- Job: a seat on the frame of a scissor lift for the block that carries one fixed pivot.
- Datum: the frame's near edge and the pad's own centreline.
- The pivot block, 120 long, has a slot 40.2 wide and 9 deep that straddles the pad, so it stands 1 clear of what lies below. Two M8 screws hold it, 75 and 145 from the near edge.
- Below lies a 50 mm square frame tube, its middle 15 to one side of the centreline. On two of the four places a 3 mm floor plate lies between; at the other two everything is upside down.
- A rail bed starts 1,650 from the near edge, 30 to one side. Both tops must be level.
- Load: up to 6.3 kN onto the pad, with everyone standing over this pivot. While the raised lift stands on its service props, the blocks on the two lower pads are also pushed along them, with up to 14 kN each, at a pin 115 above the pad.
- Indoors; 40 a year.

The block's slot sets the section: flat bar 40 × 10, with 0.2 of side play, so the pad locates the block sideways. Along the bar only the two screws hold it: 14 kN is 7 kN each, or 191 N/mm² on an M8's 36.6 mm². The push also tips the block, as it acts 115 above the pad. The far screw is 95 from the end on which the block tips, so it is pulled with 14 × 115 / 95 = 16.9 kN, or 463 N/mm². Together that makes 569 N/mm², which class 12.9 bears even with friction left out.

The bar as drawn does not bear that pull. The slot has no room for a weld, so the bar is free over the block's 120. Even with both ends of that length held fast, 16.9 kN at 25 from one end bends it with 266 N·m, or 398 N/mm², and S235 yields at 235. On the two lower pads the holes must therefore be 9 wide and go on through the floor plate and the whole tube, for screws M8 × 120 with nuts under a steel strip 50 × 10 that lies across the tube's underside. The screws then hold the block to the tube, and the bar between them is only pressed. For that, S235 is enough. Over the 40 × 120 under the block, 6.3 kN is 1.3 N/mm².

The bar is sawn to 1,650 and fills the room up to the rail bed, which leaves a long seam for welding. The seam is left out beside the block, from 45 to 175 from the near edge. Welding pulls the frame out of flat. The pad's top is therefore milled after welding, in level with the rail beds, and the two holes are drilled then too, and on the upper pads tapped M8. The cut stays under 1 mm, or the block would sit on the floor plate or tube instead of the pad; a frame that is further out is straightened first. On the upper pads the tapping drill goes on through the tube's wall, so that the tap can run out. The thread then uses all that the mill leaves, over 9 mm.

CAD program (CadQuery, mm):

```python
"""Foot pad."""

import cadquery as cq

AXIS_Y = 1260  # the frame's middle, from the same zero as PIVOT_Y
DECK_W = 3070
PAD_W, PAD_T, FOOT_PAD_L = 40, 10, 1650
PIVOT_Y = -165
FOOT_BLOCK_HOLES = [(0, -35), (0, 35)]

pad = (
    cq.Workplane("XY")
    .box(PAD_W, FOOT_PAD_L, PAD_T, centered=(True, False, False))
    .faces(">Z")
    .workplane(origin=(0, PIVOT_Y - AXIS_Y + DECK_W / 2, 0))
    .pushPoints(FOOT_BLOCK_HOLES)
    .hole(8)
)

result = pad
```
